This rotor pumps gas downward at 60,000 rpm, clockwise seen from above, in vacuum and at up to 120 °C. Heights start at its seat on the shaft's 26 mm collar. The shaft is 22.065 mm across up to 47.5. Magnet rings 28 mm outside fill 55.5 to 67.5, under a 3 mm keeper ring; both are held by shrinking. A fixed 19 mm post reaches down through the rings to 49.8.

Six fixed vane rows start at 12, 19.5, 27, 36.5, 46 and 58. In pairs they are 2.8, 3.5 and 4.3 high, with bores of 68, 56 and 42; their vanes begin at 74, 62 and 48 mm diameter. The surrounding bore is 101.5 and the roof is at 71.5. Below, a spinning wall must run between fixed cylinders of 69.5 and 74.7 mm, above a floor at -42. The inner cylinder ends at -9, the outer one at 5.5. We build 300 a year.

At this speed weight and balance decide, so the rotor is one piece of 7075 aluminium, turned and then milled on five axes. Tips at 100 mm run at 314 m/s. Seven rows fit round the fixed ones with axial gaps of 0.7 mm or more: 20 blades at 40° in the top two, 28 at 30° in the next two, 32 at 20° in the last three. The longest blades bear 107 MPa at the root.

The sleeve is 74 outside and 70 inside. It grows at speed, so the outer gap is 0.35 and the inner one 0.25.

The bores are 22 for the shaft and 27.91 for the magnets. A groove 10 deep in the underside leaves a 30 mm boss round the shaft, which the spinning rim pulls open far less. Eight M3 holes in each end face take balance screws.

The model, in CadQuery:

```python
"""Rotor."""

from math import cos, radians, sin, tan
import cadquery as cq


def steps(z, *lands):
    """Lathe profile [(diameter, z), ...] from z upward; each land is (diameter, z at which it ends)."""
    starts = [z] + [end for _, end in lands]
    return [p for start, (d, end) in zip(starts, lands) for p in ((d, start), (d, end))]


PITCH = {3: 0.5, 4: 0.7, 5: 0.8, 6: 1, 8: 1.25, 10: 1.5}
Z_ROTOR, Z_STACK = 122, 134  # undersides of the rotor hub and of the lowest stator disc
TIP_D, BLADE_T, BLADE_LAND, AXIAL_GAP, LAST_ROW_H, INLET_ROW_H = 100, 0.8, 0.4, 0.75, 3, 7.5
SHEET = 0.5
VANES = 36
VANE_TIP = 47.5
SPOKE = 1
SLIT = 0.5
BEND_R = 0.5
BEND_K = 0.38
VANE_STEP = radians(360 / VANES)
HUB_RIM = 3
FINE = dict(pitch=7.5, root=37, vane=20, blade=20, blades=32)
MEDIUM = dict(pitch=9.5, root=31, vane=27, blade=30, blades=28)
COARSE = dict(pitch=12, root=24, vane=35, blade=40, blades=20)
STAGES = [FINE, FINE, MEDIUM, MEDIUM, COARSE, COARSE]
Z_DISCS = [Z_STACK + sum(s["pitch"] for s in STAGES[:i]) for i in range(len(STAGES))]
HUB_NECK = HUB_RIM + 1  # the hub steps in by this much at each stator's inner rim


def vane_width(x):
    """Width of a stator vane in the flat, this far out along its spoke."""
    return x * tan(VANE_STEP) - SPOKE - SLIT


def bend_length(stage):
    return radians(stage["vane"]) * (BEND_R + BEND_K * SHEET)


def stator_room(stage):
    """Faces of the rotor rows below and above a stator disc, from its underside."""
    lean = radians(stage["vane"])
    top = SHEET + BEND_R * (1 - cos(lean)) + (vane_width(VANE_TIP) - bend_length(stage)) * sin(lean)
    return -AXIAL_GAP, round(top + AXIAL_GAP, 1)


ROTOR_GAPS = [(2 * (s["root"] - HUB_NECK), *(z - Z_ROTOR + face for face in stator_room(s))) for s, z in zip(STAGES, Z_DISCS)]  # diameter, from, to
ROWS_Z, ROTOR_H = ROTOR_GAPS[0][1] - LAST_ROW_H, ROTOR_GAPS[-1][2] + INLET_ROW_H
ROWS = list(zip([FINE] + STAGES, [ROWS_Z] + [g[2] for g in ROTOR_GAPS], [g[1] for g in ROTOR_GAPS] + [ROTOR_H]))
SLEEVE_ID = 70
SLEEVE_L = 37
SLEEVE_ROOT = 64
SLEEVE_TAPER = 8
HUB_BORE = 22
BOSS_D, MOAT_D, MOAT_DEEP = 30, 47, 10  # a groove frees the seat's lower end from the spinning hub, so that it always grips
MAGNETS = 4
MAGNET_H = 3
OUTER_MAGNET = (28, 20)
MAGNET_SHRINK = 0.09  # joining gains 0.115; full speed at 80 C takes 0.054
KEEPER_H = 3
MAGNET_STACK, MAGNET_BORE = MAGNETS * MAGNET_H, OUTER_MAGNET[0] - MAGNET_SHRINK
MAGNET_Z = ROTOR_H - KEEPER_H - MAGNET_STACK
BALANCE_PCDS = (38, 56)
BALANCE_HOLES = 8
BALANCE_TAP = (3, 4)
SLEEVE_IN = steps(-SLEEVE_L, (SLEEVE_ID, -SLEEVE_TAPER)) + [(SLEEVE_ROOT, 0)]
ROTOR_IN = [(HUB_BORE + 0.8, 0)] + steps(1, (HUB_BORE, MAGNET_Z), (MAGNET_BORE, ROTOR_H - 0.6)) + [(MAGNET_BORE + 0.6, ROTOR_H)]


def drilled(thread, depth):
    """Depth of the hole for a blind thread."""
    return depth + 3 * PITCH[thread]


def blade(stage, low, high):
    """One rotor blade along x; its upper edge leads when the rotor turns clockwise seen from the inlet."""
    lean = radians(stage["blade"])
    run, half = (high - low) / 2 / tan(lean), BLADE_T / 2 / sin(lean)
    edge = run + half - BLADE_LAND / tan(lean)
    tip = cq.Workplane("XY").circle(TIP_D / 2).extrude(3 * ROTOR_H / 2, both=True).rotate((0, 0, 0), (0, 0, 1), 180)
    return (
        cq.Workplane("YZ")
        .workplane(offset=stage["root"] - 1)
        .polyline([
            (run - half, low), (edge, low), (edge, low + BLADE_LAND),
            (half - run, high), (-edge, high), (-edge, high - BLADE_LAND),
        ])
        .close()
        .extrude(TIP_D / 2)
        .intersect(tip)
    )


hub = [(2 * s["root"], high) for s, _, high in ROWS] + [(d, high) for d, _, high in ROTOR_GAPS]
outside = steps(-SLEEVE_L, *sorted(hub, key=lambda land: land[1]))
inside = SLEEVE_IN + ROTOR_IN
rotor = (
    cq.Workplane("XZ")
    .polyline([(d / 2, z) for d, z in outside + inside[::-1]])
    .close()
    .revolve(360, (0, 0, 0), (0, 1, 0))
)
rotor = rotor.cut(cq.Workplane("XY").circle(MOAT_D / 2).circle(BOSS_D / 2).extrude(MOAT_DEEP))

for stage, low, high in ROWS:
    one = blade(stage, low, high).val()
    row = cq.Workplane("XY").polarArray(0, 0, 360, stage["blades"]).eachpoint(lambda loc: one.moved(loc))
    rotor = rotor.union(row)

for z, pcd, inward in zip((ROTOR_H, 0), BALANCE_PCDS, (-1, 1)):
    holes = (
        cq.Workplane("XY", origin=(0, 0, z))
        .polarArray(pcd / 2, 45, 360, BALANCE_HOLES)
        .circle(BALANCE_TAP[0] / 2)
        .extrude(inward * drilled(*BALANCE_TAP))
    )
    rotor = rotor.cut(holes)

result = rotor
```
